- Closes a spare port on an ultra-high-vacuum chamber until an instrument is fitted there. It must come off and go back on, with a new gasket each time.
- Mates with a port flange to ISO 3669, 203 mm across and 22 mm thick. That flange has 20 tapped M8 holes on a 181 mm circle, the first 9° from the flange's x axis.
- The port's sealing knife is 166.1 mm across, with its tip 0.65 mm below the face, in a 171.4 mm recess. The two flange faces meet when tight.
- The seal is a flat copper ring 2 mm thick, 152.6 mm inside and 171.25 mm outside.
- Air presses from outside at 0.101 MPa; inside is 5e-11 mbar.
- Baked at 150 °C. No rubber or grease.
- 12 a year.

The port already has half of a knife-edge joint, so this part is the other half with no bore. It is turned from 304L bar, which is harder than the copper it must bite and stands the bake bare. The mill then adds the bolt holes, and electropolishing leaves a smooth surface to pump down.

The knife copies the port's: 166.1 mm across, tip 0.65 mm below the face. With the faces closed, each knife sinks (2 - 2 × 0.65) / 2 = 0.35 mm into the copper, and the 171.4 mm recess stops the ring from spreading.

Twenty 8.4 mm holes clear the M8 bolts. At 22 mm thick, an M8 x 35 bolt enters the port's thread by 13 mm. Air hardly loads the disc: behind the 1.2 mm deep floor, 20.8 mm remains, and 1.24 × 0.101 × (83 / 20.8)² = 2 MPa.

The part in FreeCAD (millimetres):

```python
"""CF160 blank."""

import FreeCAD as App
import Part
from FreeCAD import Vector
from math import cos, radians, sin, tan

od, t, n, pcd, recess, knife = 203, 22, 20, 181, 171.4, 166.1
KNIFE_DEPTH = 0.65
KNIFE_FLOOR = 1.2
KNIFE_ANGLE = 20
CLEAR = 8.4
edge = 0.6

# The seal's section from the floor over the knife to the wall of the recess.
r = recess / 2
groove = KNIFE_DEPTH + (r - knife / 2) * tan(radians(KNIFE_ANGLE))
fillet = 0.4
corner = radians(90 - KNIFE_ANGLE)
setback = fillet / tan(corner / 2)
slope_end = Vector(r - setback * cos(radians(KNIFE_ANGLE)), 0, groove - setback * sin(radians(KNIFE_ANGLE)))
wall_start = Vector(r, 0, groove - setback)
middle = Vector(r - fillet + fillet * cos(corner / 2 + radians(KNIFE_ANGLE)), 0,
                groove - setback + fillet * sin(corner / 2 + radians(KNIFE_ANGLE)))

seal = Part.makePolygon([
    Vector(0, 0, KNIFE_FLOOR),
    Vector(knife / 2 - 0.2, 0, KNIFE_FLOOR),
    Vector(knife / 2, 0, KNIFE_DEPTH),
    slope_end,
])
rounding = Part.Arc(slope_end, middle, wall_start).toShape()
body = Part.makePolygon([
    wall_start,
    Vector(r, 0, 0),
    Vector(od / 2 - edge, 0, 0),
    Vector(od / 2, 0, edge),
    Vector(od / 2, 0, t),
    Vector(0, 0, t),
    Vector(0, 0, KNIFE_FLOOR),
])

# A knife-edge flange with its face on z = 0 and its body above.
profile = Part.Face(Part.Wire(seal.Edges + [rounding] + body.Edges))
disc = profile.revolve(Vector(0, 0, 0), Vector(0, 0, 1), 360)

# Places on a bolt circle; they straddle the x axis.
holes = []
for k in range(n):
    angle = radians(180 / n + k * 360 / n)
    place = Vector(pcd / 2 * cos(angle), pcd / 2 * sin(angle), -1)
    holes.append(Part.makeCylinder(CLEAR / 2, t + 2, place))

result = disc.cut(holes)
Part.show(result)
```
